- The small front wheel of a 2.8 kg floor robot. It rolls in a fork that swivels freely, with the axle 6 mm behind the swivel axis.
- Datum: the middle of the axle, which must run 10 mm above the floor.
- The axle is a fixed, smooth steel pin, 3 mm across.
- The fork's cheeks stand 7.2 mm to either side. Its plate is 12.5 mm above the axle, and a boss on the swivel axis hangs down to 10.5 mm.
- Speed 0.3 m/s. Coming off a sill, the whole weight, 27.5 N, can land on it for a moment.
- It should turn on the spot without scrubbing or marking a hard floor.
- Hair, grit and wet floors; no grease.
- 60,000 a year.

A plain nylon wheel on a steel pin runs without grease and is cheap to mould. The load on the bore is low: 27.5 N over 3 x 14 mm is 0.65 MPa.

The axle height sets the radius at 10 mm. The width is 14 mm, which leaves 0.2 mm to each cheek and little room for hair. The tread is a barrel that falls to 9 mm at the ends, so on a hard floor it rests near its middle and swivels with little scrubbing. The mould parts at this crown, and each half draws off its own slope.

The bore is 3.2 mm, loose enough that damp nylon and fine grit do not seize it. Both faces are cored out to a 2 mm web between hub and rim. That avoids a thick section, which would sink and leave the tread out of round.

The part in CadQuery (millimetres):

```python
"""Caster roller."""

import cadquery as cq

SIDES = (1, -1)
CASTER_R = 10
CASTER_W = 14

half = CASTER_W / 2

roller = (
    cq.Workplane("YZ")
    .moveTo(1.6, -half)
    .lineTo(CASTER_R - 1, -half)
    .threePointArc((CASTER_R, 0), (CASTER_R - 1, half))
    .lineTo(1.6, half)
    .close()
    .revolve(360, (0, 0), (0, 1))
)

for s in SIDES:
    groove = (
        cq.Workplane("YZ")
        .polyline([(3.4, s * (half + 0.1)), (7.2, s * (half + 0.1)), (7, s), (3.6, s)])
        .close()
        .revolve(360, (0, 0), (0, 1))
    )
    roller = roller.cut(groove)

result = roller
```
